On a drill press, a toothed rack stands loose against the column and moves round it as the table swings. This part keeps the rack's upper end against the column. Measure from the column's axis and from this part's lower face.

- Column: ground steel tube, 59.5 mm across. The part must be set at the right height during assembly and stay there.
- Rack: 15 mm wide, lying between 29.85 and 38.35 mm from the axis. Its end is bevelled on the outside at 30° to the axis and stands 5.3 mm above the lower face. It needs about 0.2 mm of free play lengthwise.
- The drilling head begins 82 mm above the lower face.
- Table weight and drill thrust press the rack down, away from this part. It is pushed up if someone cranks the table down against its lower stop or its clamp.
- In full view; 5,000 a year.

The rack can stop anywhere round the column, so the part that traps it is a full ring with a conical mouth. The cone has the rack's 30°, is 68.4 mm across at the lower face and closes on the column 7.7 mm up. It holds the rack inward and leaves it free to travel.

Working loads go down into the foot, so aluminium is strong enough. The ring is cast in a metal mould, then turned all over and polished because it is in view. Turned from solid bar, (59.55 / 79)² = 57% of the metal would be bored out as chips.

One M6 set screw fixes the height. It sits 12 mm up, where its thread clears the cone by 1.3 mm. The 79 mm outside gives that screw 9.7 mm of thread and leaves 5.3 mm of wall at the mouth. If the table is cranked hard against its lower stop, only the screw's grip holds the ring, which has to be tested.

The model, in build123d:

```python
"""Rack collar."""

import math
from build123d import *

PLAY = 0.05  # clearance on the column, added to the bore
COLUMN_D = 59.5
LIP_R, LIP_ANGLE = 34.2, 30  # conical lips in foot and collar trap the rack
COLLAR_D, COLLAR_H, COLLAR_SCREW_Z, COLLAR_SCREW_ANGLE, COLLAR_EDGE_R = 79, 18, 12, 90, 1
CUT = Mode.SUBTRACT


def tan(angle):
    return math.tan(math.radians(angle))


def polar(r, angle):
    return r * math.cos(math.radians(angle)), r * math.sin(math.radians(angle))


def outline(points, plane=Plane.XY):
    """A closed outline; a third number rounds that corner."""
    with BuildSketch(plane) as sketch:
        Polygon(*[p[:2] for p in points], align=None)
        for u, v, r in (p for p in points if len(p) == 3):
            fillet(sketch.vertices().sort_by_distance((u, v, 0))[0], r)
    return sketch.sketch


def turned(points, mode=Mode.ADD):
    """Revolves (radius, z) about z."""
    revolve(outline(points, Plane.XZ), Axis.Z, mode=mode)


def barrel(d, start, end, mode=Mode.ADD):
    way = Vector(end) - Vector(start)
    with Locations(Plane(start, z_dir=way)):
        Cylinder(d / 2, way.length, align=(Align.CENTER, Align.CENTER, Align.MIN), mode=mode)


LIP_DEPTH = (LIP_R - COLUMN_D / 2) / tan(LIP_ANGLE)

bore, r = (COLUMN_D + PLAY) / 2, COLLAR_D / 2
with BuildPart() as collar:
    turned([(LIP_R, 0), (r, 0, COLLAR_EDGE_R), (r, COLLAR_H, COLLAR_EDGE_R), (bore, COLLAR_H), (bore, LIP_DEPTH)])
    barrel(6, (0, 0, COLLAR_SCREW_Z), (*polar(r, COLLAR_SCREW_ANGLE), COLLAR_SCREW_Z), CUT)

result = collar.part
```
